Short spindle that passes torque from a long rod to a mitre gear in a robot's wrist, inside a second, hollow spindle.

Positions run to the rear from the mitre gears' common apex:
- Mitre gear: bore 17, from 17 to 44 mm, key 5 x 5 x 25; a 1 mm shim behind it. It pushes to the rear with up to about 520 N.
- Needle rollers on 20 mm, from 47 to 63.
- Lip seal on 20 mm, from 110 to 117.
- Ball bearing 25 x 47 x 12, from 126 to 138, fitted from the rear; its outer ring is held against rearward thrust.
- Rod: 18.96 mm, from 157 mm on, key 6 x 6 x 20 from 165 to 185. It must slide.
- The hollow spindle's bore is 22 mm from 63 to 110.

Torque 12 N m, 38 at peak; 2,900 rpm; grease; 400 a year.

Everything is threaded on from one end or the other, so the diameters step down both ways from a 30 mm collar. Rearward thrust goes from gear and shim into the shoulder at 45 mm, and from the collar into the ball bearing. The 20 mm length between them serves needles and seal, and clears the outer bore by 1 mm.

Behind the bearing lies the socket for the rod. It has to pass through a 25 mm bearing, so it is 24.2 mm outside with a 19 mm bore. Its wall is 2.6 mm, less than a key seat needs, so the keyway is a slot right through, open at the end. The rod's key slides in from behind. The middle of its top stays just inside the outline; its edges stand up to 0.3 mm outside, which does no harm, as the hollow spindle's bore is at least 49 mm there.

Needles run directly on the steel, so I turn it from 16MnCr5, case-harden it and grind the seats. The socket stays soft: hardened through, so thin a slotted wall would be brittle.

The part in CadQuery (millimetres):

```python
"""Roll spindle."""

import cadquery as cq

SNUG = 0.01
PRESS = 0.02
TIGHT = 0.03
SHIM = 1
LEAD_IN = 0.5  # chamfer on bores, spigots and shaft ends
UP = (0, 0, 1)
REAR = (1, 0, 0)


def key_seat(diameter, middle, width, length, depth):
    """A round-ended slot in the +x side of a shaft that lies along z."""
    plane = cq.Plane(origin=((diameter + TIGHT) / 2, 0, middle), xDir=UP, normal=REAR)
    return cq.Workplane(plane).slot2D(length, width).extrude(-depth)


# DIN 6885 A, with the depths of its seats in shaft and hub.
SMALL_KEY_WIDTH, SMALL_KEY_LENGTH, SMALL_KEY_IN_SHAFT = 5, 25, 3
MEDIUM_KEY_WIDTH = 6
SLOT_LENGTH = 32

INNER_SEAT = 17
ROD_SEAT = 19
SMALL_MITRE_FRONT = 17
SMALL_MITRE_BACK = 44
ROLL_BEARING_AT = (126, 138)
SOCKET = 24.2
SOCKET_SPAN = (155, 190)
INNER_ROD = 20
COLLAR = 30
COLLAR_START = ROLL_BEARING_AT[0] - 7

mitre_r = (INNER_SEAT + TIGHT) / 2
mitre_end = SMALL_MITRE_BACK + SHIM
rod_r = INNER_ROD / 2
collar_r = COLLAR / 2
bearing_r = (25 + SNUG) / 2
socket_r = SOCKET / 2
bore_r = ROD_SEAT / 2

# (radius, z) along the outside, then back down the bore
contour = [
    (0, SMALL_MITRE_FRONT),
    (mitre_r - LEAD_IN, SMALL_MITRE_FRONT),
    (mitre_r, SMALL_MITRE_FRONT + LEAD_IN),
    (mitre_r, mitre_end),
    (rod_r - LEAD_IN, mitre_end),
    (rod_r, mitre_end + LEAD_IN),
    (rod_r, COLLAR_START),
    (collar_r - LEAD_IN, COLLAR_START),
    (collar_r, COLLAR_START + LEAD_IN),
    (collar_r, ROLL_BEARING_AT[0] - LEAD_IN),
    (collar_r - LEAD_IN, ROLL_BEARING_AT[0]),
    (bearing_r, ROLL_BEARING_AT[0]),
    (bearing_r, ROLL_BEARING_AT[1]),
    (socket_r, ROLL_BEARING_AT[1]),
    (socket_r, SOCKET_SPAN[1] - LEAD_IN),
    (socket_r - LEAD_IN, SOCKET_SPAN[1]),
    (bore_r + LEAD_IN, SOCKET_SPAN[1]),
    (bore_r, SOCKET_SPAN[1] - LEAD_IN),
    (bore_r, SOCKET_SPAN[0]),
    (0, SOCKET_SPAN[0]),
]

mitre_key_seat = key_seat(
    INNER_SEAT,
    SMALL_MITRE_FRONT + 1 + SMALL_KEY_LENGTH / 2,
    SMALL_KEY_WIDTH - PRESS,  # P9
    SMALL_KEY_LENGTH,
    SMALL_KEY_IN_SHAFT,
)

# Open at the socket's end, so that the socket slides over the key.
socket_key_slot = key_seat(SOCKET, SOCKET_SPAN[1], MEDIUM_KEY_WIDTH + PRESS, 2 * SLOT_LENGTH, 4.5)

result = (
    cq.Workplane("XZ")
    .polyline(contour)
    .close()
    .revolve(360, (0, 0, 0), (0, 1, 0))
    .cut(mitre_key_seat)
    .cut(socket_key_slot)
)
```
